This lid of an oil-mist lubricator lets the user watch drops fall, under 8 bar in use and 15 if the regulator sticks, at 0 to 45 °C; 50,000 a year. From the body's top face and axis, in mm, it closes a 30.2 recess 4.2 deep (O-ring 27.5 x 1.5) and a 13.2 pedestal at (4.9, 0.9) (O-ring 13 x 1.2 at −2.4), stops a check ball at height 0.5, and is clamped at height 3 by a flange with a 30.4 opening, a 37 bore below it and four 8.4 posts at (±15, ±15). At x = 6.7 stand an 8 mm sight tube up to 19.5, then a drip insert, 10.1 across with an 8 x 1.5 O-ring, whose 8 mm hexagon, 1.5 high, ends at 31.5 and mustn't turn; at x = −8 an M8 x 1 fill plug seals with an 8 x 1.5 O-ring under its 12.6 head.

At 15 bar the 30.2 mm recess lifts the lid with 1.5 × 716 = 1,070 N. A 3 mm rim under the flange holds it, notched round the four posts. Both seals to the body are radial, so they stay squeezed if the lid rises slightly. A rounded 20° lead-in helps the large O-ring onto the skirt.

Polycarbonate is clear and tough, and injection moulding in a polished tool makes lid and window one piece, with no joint to seal. The lid is 4.5 mm thick. The dome's wall is 2.7 mm at its foot, where a 2 mm blend eases the bending. The stress there is estimated at 12.6 MPa at 8 bar, against about 14 MPa that polycarbonate bears for good in air and less in oil, and is still to be tested. Toward the fill plug, the recess for the plug's head has to cut the blend off. At 12.8 mm across, it would end 14.7 − 6.4 = 8.3 mm from the dome's axis and leave a sharp corner 0.2 mm from the dome's wall, where polycarbonate can crack. It is therefore 13.2 mm across and 2 mm high, so that it reaches the wall, and meets it in a 0.5 mm radius. The plug's designer is asked for a 0.2 mm chamfer under the head, which would otherwise sit on the radius. The head keeps a seat 6.1 − 5.85 = 0.25 mm wide round the O-ring's counterbore. The stress at this radius is higher than in the 2 mm blend, so the test must cover it too.

At the top, a 1.5 mm lip with a hexagonal hole keys the insert and takes its 1.5 × 83 = 125 N. The off-centre pedestal socket allows only one way of fitting. Between the sockets the underside is cored.

CAD program (build123d, mm):

```python
"""Sight dome. Dome and lid are one clear moulding, which fits its off-centre pedestal one way only. Both its seals are radial, so that they stay squeezed when pressure lifts it."""

from math import radians, tan
from build123d import *

DRAFT, DEEP_DRAFT = 0.6, 1  # degrees
WALL = 2
PLAY = 0.2  # between mouldings
EDGE = 0.3
GLAND = 1.15
FINE_GLAND = 0.95
FINE_GROOVE = 1.6
MODULE = 42
SCREW_PITCH = 30
RING_TOP = 20.5
RECESS_R = 15.1
SEAL_GROOVE_W = 2
RIM_R, RIM_H, KEY_R, RIM_GATE_X = 18.3, 3, 4.2, 17.7
DISC_R, DISC_TOP, DOME_X, FILL_X = 15, 25.5, 6.7, -8
DISC_T = 4.5
SKIRT_L = 4
SKIRT_BORE_R = 12.3
SKIRT_LEAD_L, SKIRT_LEAD_ANGLE = 0.7, 20  # lead-in for the disc's O-ring, ISO 3601-2
DISC_H = DISC_TOP - RING_TOP
PEDESTAL = (4.9, 0.9)
PEDESTAL_R = 6.6
PEDESTAL_SEAL_Z = 18.1
PEDESTAL_BORE_R = PEDESTAL_R + FINE_GLAND
DOME_R, DOME_TOP_R, DOME_CONE_FROM, DOME_CONE_TO, DOME_H, DOME_BLEND = 8.1, 6.5, 15, 24.5, 26.5, 2
DOME_BORE, DOME_LIP = 10.3, 1.5
INSERT_AF = 8
FILL_RECESS_R, FILL_RECESS_BLEND = DOME_X - FILL_X - DOME_R, 0.5  # the recess for the fill plug's head reaches the dome's wall
FILL_THREAD = 8
FILL_GLAND_D = 11.7
CORNERS = [(x * SCREW_PITCH / 2, y * SCREW_PITCH / 2) for x in (-1, 1) for y in (-1, 1)]
CUT = Mode.SUBTRACT


def lean(height, angle=DRAFT):
    """What the draft takes off a wall of this height."""
    return abs(height) * tan(radians(angle))


def level(z, x=0, y=0):
    return Plane((x, y, z))


def revolved(profile, plane=Plane.XY, mode=Mode.ADD):
    """Revolves (radius, height) points about the plane's normal; a third number rounds that corner."""
    with BuildSketch(Plane(plane.origin, plane.x_dir, -plane.y_dir)) as section:
        Polygon(*[point[:2] for point in profile], align=None)
        for r, z, radius in (point for point in profile if len(point) == 3):
            fillet(section.vertices().sort_by_distance((r, z))[0], radius)
    revolve(section.sketch, Axis(plane.origin, plane.z_dir), mode=mode)


def rod(d, length, plane=Plane.XY, taper=0, mode=Mode.ADD):
    """A round boss or hole that starts on the plane and narrows by the taper."""
    end = d / 2 - lean(length, taper)
    revolved([(0, 0), (d / 2, 0), (end, length), (0, length)], plane, mode)


def gate_flat(x):
    split(bisect_by=Plane.YZ.offset(x), keep=Keep.BOTTOM)  # keeps the gate's vestige clear of the bore round the piece


def keyed_rim(z):
    """The rim that the flange clamps; its notches key it against turning."""
    with BuildSketch(level(z)) as outline:
        Circle(RIM_R)
        with Locations(CORNERS):
            Circle(KEY_R + PLAY, mode=CUT)
        gate_flat(RIM_GATE_X)
    extrude(outline.sketch, RIM_H)


lip, top, ceiling, slope = DOME_H - DOME_LIP, level(DISC_H, DOME_X), DISC_H - DISC_T, lean(SEAL_GROOVE_W, DEEP_DRAFT)
seal, shoulder, ledge = RECESS_R - GLAND, SEAL_GROOVE_W - SKIRT_L, PEDESTAL_SEAL_Z + FINE_GROOVE / 2 - RING_TOP
lead_in = [(seal - slope - lean(SKIRT_LEAD_L, SKIRT_LEAD_ANGLE), -SKIRT_L, EDGE), (seal - slope, SKIRT_LEAD_L - SKIRT_L, EDGE)]
with BuildPart() as dome:
    foot = DOME_R + 2 * DOME_BLEND
    revolved([(0, -1), (foot, -1), (foot, 0), (DOME_R, 0, DOME_BLEND), (DOME_R - lean(DOME_CONE_FROM), DOME_CONE_FROM), (DOME_TOP_R + 0.1, DOME_CONE_TO), (DOME_TOP_R, DOME_H), (0, DOME_H)], top)
    revolved([(0, -0.01), (FILL_RECESS_R, -0.01, FILL_RECESS_BLEND), (FILL_RECESS_R, DOME_BLEND), (0, DOME_BLEND)], level(DISC_H, FILL_X), CUT)  # the lid fills the last 0.01, so that the two blends cross cleanly
    revolved([(0, -SKIRT_L), *lead_in, (seal, shoulder), (DISC_R - slope, shoulder), (DISC_R, 0), (DISC_R, DISC_H), (0, DISC_H)])
    rod(2 * DISC_R, SKIRT_L + DISC_H + DOME_H, level(-SKIRT_L), mode=Mode.INTERSECT)
    keyed_rim(0)
    with BuildSketch(level(-SKIRT_L)) as fields:  # cored between the sockets and a rib
        Circle(SKIRT_BORE_R)
        with Locations(PEDESTAL):
            Circle(PEDESTAL_BORE_R + 1.5, mode=CUT)
        with Locations((FILL_X, 0)):
            Circle(FILL_THREAD / 2 + WALL, mode=CUT)
        with Locations((FILL_X + FILL_THREAD / 2, 0)):
            Rectangle(3, MODULE, mode=CUT)
        fillet(fields.vertices(), 0.8)
    extrude(amount=SKIRT_L + ceiling, taper=DEEP_DRAFT, mode=CUT)
    revolved([(0, -SKIRT_L), (PEDESTAL_BORE_R + EDGE, -SKIRT_L), (PEDESTAL_BORE_R + slope, 2 * EDGE - SKIRT_L), (PEDESTAL_BORE_R, ledge),
              (PEDESTAL_R + PLAY, ledge), (PEDESTAL_R + PLAY - slope, ceiling), (0, ceiling)], level(0, *PEDESTAL), CUT)
    rod(DOME_BORE, ledge - DISC_H - lip, top.offset(lip), -DRAFT, CUT)
    with BuildSketch(top.offset(lip)):  # keys the drip insert
        RegularPolygon((INSERT_AF + PLAY) / 2, 6, major_radius=False)
    extrude(amount=DOME_LIP, taper=DEEP_DRAFT, mode=CUT)
    with Locations((FILL_X, 0, DISC_H)):
        CounterBoreHole(FILL_THREAD / 2, FILL_GLAND_D / 2, GLAND)

result = dome.part
```
